One shaft carries the rotor of a pump motor and drives a crank and a fan at each end, at 1,400 rpm in continuous duty. Counted from mid-length, the rotor (20 mm bore, 65 mm long) is centred at 0 and shrunk on; on both sides follow a 15 x 35 x 11 mm ball bearing with its inner face at 50.5 mm, an eccentric with a 12 mm bore from 66.5 to 93 mm with an M6 set screw at 87 mm, square to its throw, and a fan from 93 to 110.7 mm, a press fit, whose 11.87 mm bore has a flat 4.95 mm from the centre and which a 12 x 1 mm circlip retains. The eccentrics are alike, one turned end for end, and must throw 180° apart; each takes 270 N at 73.5 mm, guards begin at 117 mm, and 20,000 shafts are made a year.

Its steps fall from the middle to both ends, and bearings and eccentrics each stop at a shoulder. It is turned from C45 bar, 228 mm long, with ground journals.

- **Rotor seat:** 20.04 mm, for 0.04 mm of shrink. Beside it the shaft drops to 19.4 mm, so the rotor passes freely until it reaches the seat.
- **Bearing seats:** 15.006 mm, a light press. The load keeps its direction while the inner ring turns, so a loose ring would creep. The 19.4 mm shoulder backs the ring by 2.2 mm.
- **Ends:** 11.97 mm, so the eccentrics slide on and the plastic fans press on, with 0.1 mm of grip. Bending stress is highest in the bearing: 270 N x 17.5 mm / 332 mm³ = 14 MPa, low for C45 even with notches.
- **Flats:** one at each end, from 82 mm outward, for set screw and fan alike. Both face the same way: turning one eccentric end for end already opposes the throws.

The model, in build123d:

```python
"""Shaft."""

from build123d import *

LEAD_IN = 0.5  # chamfer at the mouths of close fits
MAIN_BEARING, MAIN_X = (15, 35, 11, 21.4), 50.5  # 6202: bore, outside, width, inner ring
ROTOR_BORE = 20
ROTOR_SEAT_X = 34
SHOULDER_D = 19.4
END_D = 12
END_X = 66.5
SHAFT_END = 114
FLAT_X, FLAT_Y, CLIP_GROOVE_X, CLIP_GROOVE_D, CLIP_GROOVE_W = 82, 5, 111, 11.5, 1.1  # DIN 471
PRESS = 0.04
BEARING_FIT = 0.006
SLIP = 0.03
BOTTOM = (Align.CENTER, Align.CENTER, Align.MIN)


def turned(points, axis=Axis.Z):
    """A solid of revolution: points are (r, z) about Z, or (x, r) about X; a third number rounds that corner."""
    with BuildPart() as body:
        with BuildSketch(Plane.XZ) as section:
            Polygon(*(point[:2] for point in points), align=None)
            for *corner, radius in (point for point in points if len(point) == 3):
                fillet(section.vertices().sort_by_distance(corner)[0], radius)
        revolve(axis=axis)
    return body.part


def shaft_steps():
    """Diameters from the end inward, each with the x at which it starts."""
    return [(END_D - SLIP, SHAFT_END), (MAIN_BEARING[0] + BEARING_FIT, END_X), (SHOULDER_D, MAIN_X), (ROTOR_BORE + PRESS, ROTOR_SEAT_X)]


with BuildPart() as shaft:
    with Locations(Plane.YZ):
        for d, x in shaft_steps():
            Cylinder(d / 2, x, align=BOTTOM)
    circles = shaft.edges().filter_by(GeomType.CIRCLE).group_by(Axis.X)
    chamfer([circles[-1][0], circles[-2].sort_by(SortBy.RADIUS)[-1]], LEAD_IN)
    with Locations(Plane.YZ.offset(ROTOR_SEAT_X)):  # lead-in for the rotor
        Cone((ROTOR_BORE + PRESS) / 2, SHOULDER_D / 2, 3 * LEAD_IN, align=BOTTOM)
    add(turned([(CLIP_GROOVE_X, CLIP_GROOVE_D / 2), (CLIP_GROOVE_X, END_D), (CLIP_GROOVE_X + CLIP_GROOVE_W, END_D), (CLIP_GROOVE_X + CLIP_GROOVE_W, CLIP_GROOVE_D / 2)], Axis.X), mode=Mode.SUBTRACT)
    with Locations((FLAT_X, FLAT_Y, 0)):  # for the set screw and the fan
        Box(SHAFT_END, END_D, END_D, align=(Align.MIN, Align.MIN, Align.CENTER), mode=Mode.SUBTRACT)
    mirror(about=Plane.YZ)

result = shaft.part
```
